- Lets a clamp's bar slide rearward, and jams it when the load pulls it forward, until a thumb releases it.
- Datum: the fulcrum, a hardened pin of 4 x 16 mm lying across the lever's front face. Heights from there.
- Bar: 18 x 5 mm, corner radii 1.5 mm, softer than hardened tool parts; its centre is 13 mm up.
- Holding load: 900 N along the bar, which may be oily (friction 0.10).
- Housing: 16 mm wide inside, top wall 33 mm up. The rear wall's outer face is 18 mm behind the pin's axis, and open from 10 mm below it.
- Springs, 6 mm across, push forward with 8 N each, 29.5 mm up and 1 mm down.
- The thumb pushes forward behind the housing, through a soft cap that needs something to catch on.
- 100,000 a year.

Friction is the whole job, so I start from the slot. It is 19.1 x 5.6 mm with round ends, in 2.5 mm steel. The lever bites at 3.1 degrees of tilt, with its edges 3.4 mm apart along the bar. The round ends wedge on the bar's corners and grip 1.57 times as hard as flat ones. It holds from a friction of 3.4 / (2 x 1.57 x 13) = 0.084, below the 0.10 of an oily bar.

The material is C45, pressed in a progressive die, hardened and blackened. The slot is shaved and the part is not tumbled, because rounded edges would slip.

At 13 mm wide, it leaves webs of 3.7 mm beside the slot, wider than the sheet is thick, so they pierce cleanly. The top ends 32.5 mm up, just under the wall, which lines the slot up for threading the bar.

Below the fulcrum the tail bends back 40 degrees and runs 32 mm, out through the gap. The bend's 4 mm inside radius stays clear of the slot. A 4 mm hole near the end catches the cap.

The model, in CadQuery:

```python
"""Brake lever. y is up and x to the rear. The origin is in the middle of the sheet, level with the pin's axis and 3.25 mm behind it.
Only FULCRUM is measured from elsewhere: the bar's middle, where it enters the housing's front."""

from math import asin, atan, cos, degrees, radians, sin, sqrt, tan
import cadquery as cq

BAR_W = 18
BAR_T = 5
BAR_R = 1.5
PLATE_T = 2.5
SLOT_L = 19.1
SLOT_W = 5.6
WEDGE = asin((BAR_T / 2 - BAR_R) / (SLOT_W / 2 - BAR_R))
BAR_SPAN, SLOT_SPAN = BAR_W - 2 * BAR_R * (1 - cos(WEDGE)), SLOT_L - SLOT_W * (1 - cos(WEDGE))  # across the points that touch
BITE = sqrt(SLOT_SPAN**2 + PLATE_T**2 - BAR_SPAN**2)
COCK = degrees(atan(BITE / BAR_SPAN) - atan(PLATE_T / SLOT_SPAN))  # the tilt at which they bite
LEVER_T, LEVER_W, LEVER_TOP, LEVER_R = PLATE_T, 13, 32.5, 2  # its top end lines the slot up against the housing's top wall
FULCRUM, KNEE, BEND, BEND_R, TAIL_L = (66.7, -13), 4.5, 40, 4, 32
SLOT_Y = -FULCRUM[1] / cos(radians(COCK))
CATCH_D = 4
CATCH_AT = 6

tail = cq.Vector(sin(radians(BEND)), -cos(radians(BEND)), 0)
across = cq.Vector(cos(radians(BEND)), sin(radians(BEND)), 0)
knee = cq.Vector(0, -KNEE, 0)
end = knee + tail * TAIL_L
miter = LEVER_T / 2 * tan(radians(BEND / 2))
outer = (-LEVER_T / 2, -KNEE - miter)
inner = (LEVER_T / 2, -KNEE + miter)

lever = (
    cq.Workplane("XY")
    .polyline([
        (-LEVER_T / 2, LEVER_TOP),
        outer,
        end - across * (LEVER_T / 2),
        end + across * (LEVER_T / 2),
        inner,
        (LEVER_T / 2, LEVER_TOP),
    ])
    .close()
    .extrude(LEVER_W / 2, both=True)
)
lever = lever.edges("|Z").edges(cq.selectors.NearestToPointSelector((*outer, 0))).fillet(BEND_R + LEVER_T)
lever = lever.edges("|Z").edges(cq.selectors.NearestToPointSelector((*inner, 0))).fillet(BEND_R)
lever = lever.faces(">Y or <Y").edges("#Z").fillet(LEVER_R)

slot = cq.Workplane("YZ").center(SLOT_Y, 0).slot2D(SLOT_L, SLOT_W).extrude(LEVER_T, both=True)
catch = (
    cq.Workplane(cq.Plane(knee + tail * (TAIL_L - CATCH_AT), tail, across))
    .circle(CATCH_D / 2)
    .extrude(LEVER_T, both=True)
)

result = lever.cut(slot).cut(catch)
```
